- Outer body of a water-cooled torch: carries 200 A to the core inside it and takes some 150 W away.
- Datum: lower end, z up; x toward the hoses.
- Core: 19.95 mm across, brazed in from z 0 to 66. It has water flats at y ±7, up to z 61.
- Brazed in from the hose side: two water barbs (spigot 5 x 4) at y ±8, z 58.5; a gas barb (4 mm, on into the core) at z 61.5; a power stud (spigot 10 x 3) at z 48.2.
- Voltage-sense terminal, M3, opposite at z 44.
- Insulating rings with bores from 25.1 mm up stack from z 13 to 40 and are clamped up against the jacket by an M25x1.5 nut at z 8 to 13. A nozzle seat uses the same thread from z 0 to 7.5.
- Hood over the top: 36.3 mm inside.
- Water at 4 bar, tested at 6. 120 a year.

Current and heat both ask for copper, and brazing spares every water seal. The jacket is turned from bar: nose, thread and 20 mm bore in one chucking, so the core's braze gap of 0.025 mm a side stays even.

The nose is 25 mm across. Under the thread about 1.6 mm of wall remains; at 6 bar that sees 0.6 x 10 / 1.6 = 4 MPa, little even for copper softened by brazing. At z 40 it steps out to 36 mm, and this shoulder is what the clamped rings pull against.

A flat at x 14 gives barbs and stud a square seat. It is 22.6 mm wide, just enough for water ports 16 mm apart. Each port is a 5 mm socket with a 3.5 mm hole on into the channel beside the core's flat. The stud's socket is 3 mm deep and does not break into the bore. A second flat at x -15 seats the sense terminal.

The part in OpenSCAD (millimetres):

```openscad
// Water jacket. Its lower end, z 0 in the brief, is at z 74 here.

$fn = 96;
eps = 0.01;

PX = 1;
NX = -1;
CORE_LOW = 74;
CORE_D = 20;
JACKET_SEAT = 114;
JACKET_TOP = 140;
JACKET_D = 36;
JACKET_NOSE = 25;
PORT_FLAT = 14;
SENSE_FLAT = 15;
POWER_Z = 122.2;
WATER_Z = 132.5;
GAS_Z = 135.5;
SENSE_Z = 118;
WATER_Y = 8;
WATER_PORTS = [for (side = [1, -1]) [PORT_FLAT, side * WATER_Y, WATER_Z]];
WATER_HOSE = [5, 8];  // bore, outside
GAS_HOSE = [4, 6];
WATER_SOCKET = 4;
BARB_WALL = 0.75;
STUD_SPIGOT = 10;
STUD_SOCKET = 3;

// Holes into the faces at points; way is the side of X that they open to.
module drilled(points, way, d, depth) {
    for (p = points)
        translate(p)
            rotate([0, -90 * way, 0])
                translate([0, 0, -eps])
                    cylinder(d = d, h = depth + eps);
}

module block(xs, ys, zs) {
    translate([min(xs), min(ys), min(zs)])
        cube([abs(xs[1] - xs[0]), abs(ys[1] - ys[0]), abs(zs[1] - zs[0])]);
}

// Revolves a half section [radius, z] about Z.
module turned(profile) {
    rotate_extrude()
        polygon(profile);
}

bore = CORE_D / 2;
nose = JACKET_NOSE / 2;
r = JACKET_D / 2;

module jacket() {
    difference() {
        turned([
            [bore, CORE_LOW],
            [nose - 0.9, CORE_LOW],
            [nose, CORE_LOW + 0.9],
            [nose, JACKET_SEAT],
            [r, JACKET_SEAT],
            [r, JACKET_TOP - 0.5],
            [r - 0.5, JACKET_TOP],
            [bore, JACKET_TOP]
        ]);
        for (flat = [PORT_FLAT, -SENSE_FLAT])
            block([flat, 2 * flat], [-r - eps, r + eps], [JACKET_SEAT - eps, JACKET_TOP + eps]);
        drilled(WATER_PORTS, PX, WATER_HOSE[0], WATER_SOCKET + 0.3);
        drilled(WATER_PORTS, PX, WATER_HOSE[0] - 2 * BARB_WALL, PORT_FLAT);
        drilled([[PORT_FLAT, 0, GAS_Z]], PX, GAS_HOSE[0], PORT_FLAT);
        drilled([[PORT_FLAT, 0, POWER_Z]], PX, STUD_SPIGOT, STUD_SOCKET);
        drilled([[-SENSE_FLAT, 0, SENSE_Z]], NX, 3, SENSE_FLAT);
    }
}

jacket();
```
